- Closes the high end of a sloping V trough that carries skimmed oil; without it, oil would run back into the tank.
- Datum: the sharp outer corner of the trough's V.
- Trough: mild steel sheet 3 mm thick, bent square, both sides 38 mm long outside, outer bend radius 6 mm. Its cut end is square to its length.
- A plastic wiper blade lies in the trough. Its side starts 4.5 mm from the outer face of the closed end and must not rub. Just above the lips the blade widens, and passes over the closed end to about 13 mm beyond it.
- The joint has to hold oil, and is reached from outside.
- A hand may lean on this end with 100 N.
- The product has a left-hand and a right-hand trough, each with one closed end: 3,000 pieces a year.

A flat plate is enough, laser cut from the trough's own 3 mm mild steel, so both sides of the weld heat alike. It butts against the cut end rather than fitting inside. The seam then lies on the outside, where the torch reaches it, and the plate needs no close fit.

The outline follows the trough's outer faces, with the same 6 mm radius at the corner. A straight line joins the two lips, so the end is closed to the full depth of the V and stays below the wide part of the blade. The two upper corners are rounded to 2 mm for the hand. That alone would leave the two square corners next to them, at the lips' outer edges, sharp under the same hand, so these are cut to a 1 mm radius. The trough's own lips are still square behind them, and must be rounded to match when the weld is dressed.

At 3 mm thick it leaves 1.5 mm to the blade. The shape is symmetrical about the V's middle, so the same piece closes either trough.

CAD program (FreeCAD, mm):

```python
"""Wiper cap."""

import FreeCAD as App
import Part
from FreeCAD import Vector

T, BEND_R, CORNER_R, LIP_R = 3, 3, 2, 1
WIPER_LEG = 38
leg = WIPER_LEG


def upright_edges(shape, points):
    """The plate's upright edges at the given (x, y) corners."""
    mids = [Vector(x, y, T / 2) for x, y in points]
    return [e for e in shape.Edges
            if any(e.CenterOfMass.distanceToPoint(m) < 0.001 for m in mids)]


outline = Part.makePolygon([
    Vector(0, 0, 0),
    Vector(leg, 0, 0),
    Vector(leg, T, 0),
    Vector(T, leg, 0),
    Vector(0, leg, 0),
    Vector(0, 0, 0),
])
plate = Part.Face(outline).extrude(Vector(0, 0, T))  # without the dressed weld bead round its edge
plate = plate.makeFillet(CORNER_R, upright_edges(plate, [(leg, T), (T, leg)]))
plate = plate.makeFillet(LIP_R, upright_edges(plate, [(leg, 0), (0, leg)]))  # the lips' outer edges, for the hand
plate = plate.makeFillet(BEND_R + T, upright_edges(plate, [(0, 0)]))

result = plate
Part.show(result)
```
